- The face round the mouth of a hot chamber; the outer door's magnetic seal closes on it.
- Datum: front face y = 0, x from the middle, z from the cabinet's underside.
- The chamber's rim, 471.8 x 601.8 mm with 20.9 mm corners, passes through it, centred at z = 482, and must not touch.
- Magnets 12 mm wide run along x = ±310.8 and z = 80.2 and 843.8.
- Side walls: inner faces at x = ±320.8. Plinth top z = 66; top cover's underside z = 868.8.
- Twelve M4 screws hold chamber, hinges and latch: x = ±275, z = 196, 246, 718, 768; x = 0, z = 160, 804; x = 280, z = 473, 531.
- Outer hinges: M5 through the left edge, y = 11, z = 114, 156, 718, 760.
- Door sensor body 8 x 40 mm at x = 306, z = 500.
- Chamber 180 °C; this face at most 70 °C.
- 1,000 a year.

Magnets must hold on this face, yet it should carry little heat from the mouth to the side walls. 304 is not magnetic and plain steel conducts about twice as well as ferritic stainless, so I take 430 at 0.91 mm. Thin sheet also narrows the path for heat.

The face misses its 70 °C limit beside the mouth while the chamber is at 180 °C. Behind it, 18 mm of fibre board (0.07 W/mK) covers a strip 50 mm wide and parts it from the chamber's hot flange. That alone lets in 0.07 x 0.05 x 110 / 0.018 = 21 W per metre of edge. The sheet leads this some 57 mm on average to a side wall at about 35 °C, so the inner edge stands 21 x 0.057 / (25 x 0.00091) = 53 °C above the wall, at 88 °C from the board's heat alone. The wall's own front edge warms too, and the hot door in front and the screws' standoffs add to that, which makes it about 130 °C, as summed below. The outer door must therefore stay locked until chamber and door have both cooled below 70 °C, and whatever lies on this face near the mouth must bear about 130 °C.

With this sheet and board, some 12 W per metre of edge come through the board, 9 W from the hot inner door and 8 W through the screws' standoffs once the face is hot. These 29 W bring the side wall's front edge to 25 + 29 / 0.8 = 61 °C (the 0.8 is explained below), and the sheet adds (12 x 0.057 + 9 x 0.068 + 8 x 0.046) / (25 x 0.00091) = 73 °C.

Neither a thicker sheet nor a better board cures this. Held at 70 °C, each metre of edge would still take in 21 W through the board, about 6 x 0.028 x 110 = 18 W from the hot inner door, which hangs 10 mm in front of the innermost 28 mm (at 6 W/m²K), and some 13 W through the steel standoffs behind the twelve screws. All 52 W end in the side wall, whose 1.2 mm steel sheds only about 0.8 W per metre for each degree above the room. To shed them its front edge would have to stand 52 / 0.8 = 65 °C above a room at 25 °C, so the face cannot stay at 70 °C. As it warms it takes in less, 52 / 110 = 0.47 W for each degree below 180 °C, and even a sheet that led heat perfectly would settle at (0.47 x 180 + 0.8 x 25) / (0.47 + 0.8) = 82 °C. Microporous board (0.025 W/mK) would cut the 21 W to 8 W and, by the same sum, still leave 73 °C.

The need is therefore missed, and the choice is the lead engineer's: either the 70 °C limit counts only from the moment the door can be opened, with the lock guarding the face until then, or the chamber's 180 °C must come down. I would choose the lock.

It is laser cut and folded. The sides and top turn back 24 mm, which stiffens the thin face and gives laps for welding to the side walls. It is powder coated with the case.

The mouth is cut 478 x 608 mm with 24 mm corners, leaving 3.1 mm all round the chamber's rim. That leaves 82 mm of face on each side, wide enough for the screws and, outside them, the magnet's track. The screw holes are 4.5 mm, the hinge holes 5.5 mm, and the sensor's window is 9 x 41 mm.

The part in CadQuery (millimetres):

```python
"""Front frame. Thin ferritic stainless: it holds the door's magnets, and leads little heat out to the sides."""

import cadquery as cq

THIN = 0.91
T = 1.21
M4 = 4.5
M5 = 5.5
SEAM = 0.3
W = 644
H = 870
RIM, LAP = H - T, 24  # height of the flanges under the top cover; width of a welded lap
PLINTH_H = 66
SENSOR, SENSOR_CUT = (306, 500), (9, 41)
AXIS = 482
CW = 470
CH = 600
CORNER = 20
FORK_HOLES = 50
INNER_AXIS = -275
INNER_HINGES = (261, -261)
INNER_KEEPER = 268.5
KEEPER_SCREWS = [(11.5, -9), (11.5, 49)]
FORK_SEATS = [(INNER_AXIS, z + k * FORK_HOLES / 2) for z in INNER_HINGES for k in (-1, 1)]
LINER_SCREWS = [(-x, z) for x, z in FORK_SEATS] + [(0, 322), (0, -322)]
FLANGE_HOLES = FORK_SEATS + LINER_SCREWS + [(INNER_KEEPER + x, z) for x, z in KEEPER_SCREWS]
DOOR_BACK = -15
HINGES = (135, 739)
HINGE_HOLES = (37, 42)

HINGE_CASE_Y = (DOOR_BACK + HINGE_HOLES[0]) / 2
CASE_HINGE_HOLES = [(HINGE_CASE_Y, z + k * HINGE_HOLES[1] / 2) for z in HINGES for k in (-1, 1)]


def block(width, depth, height, bends, r):
    """A block standing on the origin behind the XZ plane, with its bends rounded."""
    return cq.Workplane("XY").box(width, depth, height, centered=(True, False, False)).edges(bends).fillet(r)


# U-shaped front with its two side flanges
width = W - 2 * T
bottom = PLINTH_H + SEAM
height = RIM - 2 * THIN - bottom
channel = (
    block(width, LAP, height, "|Z and <Y", 2 * THIN)
    .cut(block(width - 2 * THIN, LAP, height, "|Z and <Y", THIN).translate((0, THIN, 0)))
    .translate((0, 0, bottom))
)

# flange along the top; its front leg lies within the front's own sheet
length = width - 4 * THIN
top = (
    block(length, LAP, LAP, "|X and <Y and >Z", 2 * THIN)
    .cut(block(length, LAP, LAP, "|X and <Y and >Z", THIN).translate((0, THIN, -THIN)))
    .translate((0, 0, RIM - LAP))
)

opening = (
    cq.Workplane("XZ", origin=(0, 0, AXIS))
    .rect(CW + 8, CH + 8)
    .extrude(4, both=True)
    .edges("|Y")
    .fillet(CORNER + 4)
)
flange_holes = (
    cq.Workplane("XZ", origin=(0, 0, AXIS))
    .pushPoints(FLANGE_HOLES)
    .circle(M4 / 2)
    .extrude(4, both=True)
)
hinge_holes = (
    cq.Workplane("YZ", origin=(-W / 2, 0, 0))
    .pushPoints(CASE_HINGE_HOLES)
    .circle(M5 / 2)
    .extrude(4, both=True)
)
sensor_window = cq.Workplane("XZ").center(*SENSOR).rect(*SENSOR_CUT).extrude(4, both=True)

result = (
    channel.union(top)
    .cut(opening)
    .cut(flange_holes)
    .cut(hinge_holes)
    .cut(sensor_window)
)
```
